- Visible upper front of a premium clean-room console, 600 wide; no screw may show. 60 a year, wiped with alcohol.
- Datum: x from mid-width, heights from the floor, depth forward from the frame posts.
- Desk top at 950, cabinet top at 1850. The face stands 25 forward. A separate cap closes the top; hook strips join the panel's sides to the posts.
- Openings are needed for these (x, height):
  - monitor (0, 1421): bezel 420 × 330, picture 359 × 272; the bezel lies 15.5 behind the sheet, with a foam surround squeezed between them
  - emergency button (−229, 1095): 40 mm head, 7 proud of the face, travel 5, struck by a palm
  - disk drive (−102, 1125): 124 × 44
  - keys and knob (211, 1707): 85 × 98, on a plate 122 × 156
  - keyboard and mouse leads (−189, 995): rubber curtain 192 × 84 behind
  - buzzer (248, 1601)

The face is 1.5 mm 304, laser cut, folded and polished to a mirror after cap and hooks are welded on. It then needs no paint that alcohol could dull. Left square by the laser, the cut edges would cut hands and wipes, so all of them, round the openings too, are brushed round by 0.2 to 0.5 mm before polishing. The model draws them square.

Both sides turn back 24.5 mm and stop 0.5 mm before the posts. They stiffen the sheet and hide the hook strips. The bends have a 12 mm outside radius. The lower edge is at 953, 3 mm above the desk, so the two never rub.

Each opening follows what stands behind it:

- **Screen, 400 × 300:** larger than the picture, but 10 to 15 mm inside the bezel's edge. The foam surround closes the space between sheet and bezel, so no gap shows from the side either.
- **Button, 84 across:** 22 mm free all round the head. The head bottoms while still 2 mm proud, before the palm meets the panel.
- **Drive, 144 × 50:** leaves a 14 mm web beside the button's opening.
- **Keys, 106 × 115:** the plate behind overlaps it on every side.
- **Leads, 178 × 70:** the curtain laps 7 mm all round.
- **Buzzer:** sixteen 3 mm holes. The buzzer itself is still to be added.

The model, in build123d:

```python
"""Front panel. The origin is at mid-width on the outer face, at the lower edge, 953 above the floor; y runs back towards the posts, z up."""

from build123d import *

RIGHT = (1, 0, 0)
FRONT = (0, -1, 0)


def facing(way, origin=(0, 0, 0)):
    """A plane that looks along way; on an upright one, y points up."""
    return Plane(origin, x_dir=RIGHT if way[2] else (-way[1], way[0], 0), z_dir=way)


WIDTH = 600
HEIGHT = 1850
HALF = WIDTH / 2
SKIN = 1.5  # covers
EDGE_BREAK = (0.2, 0.5)  # all cut edges are brushed round by so much before polishing; they are drawn square
FRONT_LOW = 953
FRONT_FLANGE = 24.5
FRONT_R = 12  # the widest die for this sheet takes this radius and its overbend
SCREEN_Z, SCREEN_WINDOW = 1421, (400, 300, 10)
STOP_X, STOP_Z, STOP_WINDOW = -229, 1095, 84
DRIVE_X, DRIVE_Z, DRIVE_WINDOW = -102, 1125, (144, 50, 8)
PORT_X, PORT_Z, PORT_WINDOW = -189, 995, (178, 70, 10)  # keyboard and mouse leads
GRILLE_X, GRILLE_Z = 248, 1601  # buzzer
PANEL_X, PANEL_Z, PANEL_WINDOW = 211, 1707, (106, 115, 6)


def fold(points, t, r=None):
    """Section of a folded sheet. The points follow one face, the metal lies to their left; r is the inside radius, t if left out."""
    r = r or t
    spots = [Vector(*p) for p in points]
    ways = [(b - a).normalized() for a, b in zip(spots, spots[1:])]
    lefts = [Vector(-w.Y, w.X) for w in ways]
    others = [p + (a + b) * (t / (1 + a.dot(b))) for p, a, b in zip(spots, [lefts[0], *lefts], [*lefts, lefts[-1]])]
    with BuildSketch() as section:
        with BuildLine():
            Polyline(*spots, *others[::-1], close=True)
        make_face()
        for spot, other, a, b in zip(spots[1:], others[1:], ways, ways[1:]):
            outer, inner = (spot, other) if a.cross(b).Z > 0 else (other, spot)
            fillet(section.vertices().sort_by_distance(inner)[0], r)
            fillet(section.vertices().sort_by_distance(outer)[0], r + t)
    return section.sketch


with BuildPart() as panel:
    extrude(fold([(-HALF, FRONT_FLANGE), (-HALF, 0), (HALF, 0), (HALF, FRONT_FLANGE)], SKIN, FRONT_R - SKIN), amount=HEIGHT - FRONT_LOW)
    with BuildSketch(facing(FRONT, (0, 0, -FRONT_LOW))):
        for x, z, window in ((0, SCREEN_Z, SCREEN_WINDOW), (DRIVE_X, DRIVE_Z, DRIVE_WINDOW), (PANEL_X, PANEL_Z, PANEL_WINDOW), (PORT_X, PORT_Z, PORT_WINDOW)):
            with Locations((x, z)):
                RectangleRounded(*window)
        with Locations((STOP_X, STOP_Z)):
            Circle(STOP_WINDOW / 2)
        with Locations((GRILLE_X, GRILLE_Z)), GridLocations(6, 6, 4, 4):
            Circle(1.5)
    extrude(amount=-SKIN, mode=Mode.SUBTRACT)

result = panel.part
```
